Background: a small motor and planetary gear hang in a sealed can between two robot rods and turn a long shaft. This part closes the can's front, holds the gear and supports the shaft's bearing tube. Positions are from the can's joint face, positive toward the shaft.

Requirements:

- Can: 72 mm square with 18 mm corners, 65 mm bore 7.5 mm deep, four M4 threads on a 76 mm circle on the diagonals. The joint must keep out hose water.
- Gear: 58 mm flange, 5 mm thick, with its front face at +1; 39.96 mm pilot up to +9; four M3 screws on a 50 mm circle, entering from the can.
- Turning parts: 33 mm diameter up to +21, then 20 mm up to +39.
- Bearing tube: 25.05 mm, pressed in from +42 to +53, where its shoulder stops.
- Loads: 5 N·m of torque; 250 N sideways at +81.
- Light, as it moves with the rods. 400 a year.

Gear, can and bearing tube must share one axis, so I want every seat cut in one set-up. A sand casting in A356 gives the tapering outside at 400 a year, with only the bores, holes and joint faces to machine.

The can end has a 64.84 mm spigot reaching 6.5 mm into the can, with a groove for an O-ring of 1.5 mm cord. The joint faces meet metal to metal, so the seal's squeeze doesn't depend on the screws. Inside the spigot a 58.5 mm recess takes the gear's flange, and a 40 mm bore centres its pilot. A 36 mm bore then clears the turning parts to +29, and a 25 mm bore runs on to the end.

Outside, the shell shrinks from the can's 72 mm square to about 33 mm at +53. The wall round the tube thins from about 10 mm at +42 to 4 mm at the mouth. Round the 36 mm bore it is 11 to 17 mm, more than the loads need, so a slimmer pattern there would save weight. The four can screws sink into 10 mm scallops and clamp 8 mm of metal.

The part in CadQuery (millimetres):

```python
"""Motor carrier. The can's joint face lies at z = 197, and z runs toward the shaft."""

import math
import cadquery as cq


def polar(radius, angle):
    return radius * math.cos(math.radians(angle)), radius * math.sin(math.radians(angle))


def circle_of(count, diameter, first=0):
    return [polar(diameter / 2, first + 360 * i / count) for i in range(count)]


def lean(length, angle):
    return abs(length) * math.tan(math.radians(angle))


WIDE_PLAY = 0.16
RING_GROOVE = (2, 1.15)
CAN_Z = (80, 197)
CAN_SCREWS = circle_of(4, 76, 45)
CAN_SPIGOT, SPIGOT_END, CAN_RING = 65, 190.5, 194  # can and carrier meet metal to metal, centred by a spigot that carries an O-ring
CARRIER_FACE = 198  # the reducer's flange lies inside the spigot
NOSE_ROWS = [(CAN_Z[1] - 2, 72, 18), (212, 68.5, 20), (226, 59, 22), (240, 44, 19), (252, 31, 15)]  # z, width, corner radius
NOSE_Z = 250
NOSE_FIT = 25
WRIST_BOLTS = circle_of(4, 50)


def centred(width, depth, radius, z):
    outline = cq.Workplane("XY", origin=(0, 0, z)).rect(width, depth).val()
    return outline.fillet2D(radius, outline.Vertices())


def revolved(corners):
    """A solid of revolution about z from one closed outline of (radius, z) corners."""
    return cq.Workplane("XZ").polyline(corners).close().revolve(360, (0, 0, 0), (0, 1, 0))


def carrier_casting():
    return cq.Workplane(obj=cq.Solid.makeLoft([centred(w, w, r, z) for z, w, r in NOSE_ROWS]))


nose_length = NOSE_Z - CAN_Z[1]
slab = cq.Workplane("XY", origin=(0, 0, CAN_Z[1])).rect(100, 100).extrude(nose_length)

spigot = (
    cq.Workplane("XY", origin=(0, 0, SPIGOT_END))
    .circle((CAN_SPIGOT - WIDE_PLAY) / 2)
    .extrude(CARRIER_FACE - SPIGOT_END)
    .faces("<Z")
    .chamfer(0.5)
)

ring_groove = (
    cq.Workplane("XY", origin=(0, 0, CAN_RING - RING_GROOVE[0] / 2))
    .circle((CAN_SPIGOT + 1) / 2)
    .circle(CAN_SPIGOT / 2 - RING_GROOVE[1])
    .extrude(RING_GROOVE[0])
)

# flange recess, stepped bores and nose seat, with 30 degree lead-ins
bore = revolved([
    (0, SPIGOT_END),
    (58.5 / 2, SPIGOT_END),
    (58.5 / 2, CARRIER_FACE),
    (40 / 2 + lean(1, 30), CARRIER_FACE),
    (40 / 2, CARRIER_FACE + 1),
    (40 / 2, 208),
    (36 / 2, 208),
    (36 / 2, 226),
    (NOSE_FIT / 2, 226),
    (NOSE_FIT / 2, NOSE_Z - 1),
    (NOSE_FIT / 2 + lean(1, 30), NOSE_Z),
    (0, NOSE_Z),
])

# M3 thread, 9 deep, with its drilled core and point
thread = revolved([
    (0, CARRIER_FACE),
    (1.5, CARRIER_FACE),
    (1.5, CARRIER_FACE + 9),
    (1.25, CARRIER_FACE + 9),
    (1.25, CARRIER_FACE + 10.5),
    (0, CARRIER_FACE + 10.5 + 0.6 * 1.25),
]).val()
wrist_threads = cq.Workplane("XY").pushPoints(WRIST_BOLTS).eachpoint(lambda loc: thread.moved(loc))

scallops = cq.Workplane("XY", origin=(0, 0, 205)).pushPoints(CAN_SCREWS).circle(10 / 2).extrude(25)
scallop_holes = cq.Workplane("XY", origin=(0, 0, CAN_Z[1])).pushPoints(CAN_SCREWS).circle(4.5 / 2).extrude(8)

result = (
    carrier_casting()
    .intersect(slab)
    .union(spigot)
    .cut(ring_groove)
    .cut(bore)
    .cut(wrist_threads)
    .cut(scallops)
    .cut(scallop_holes)
)
```
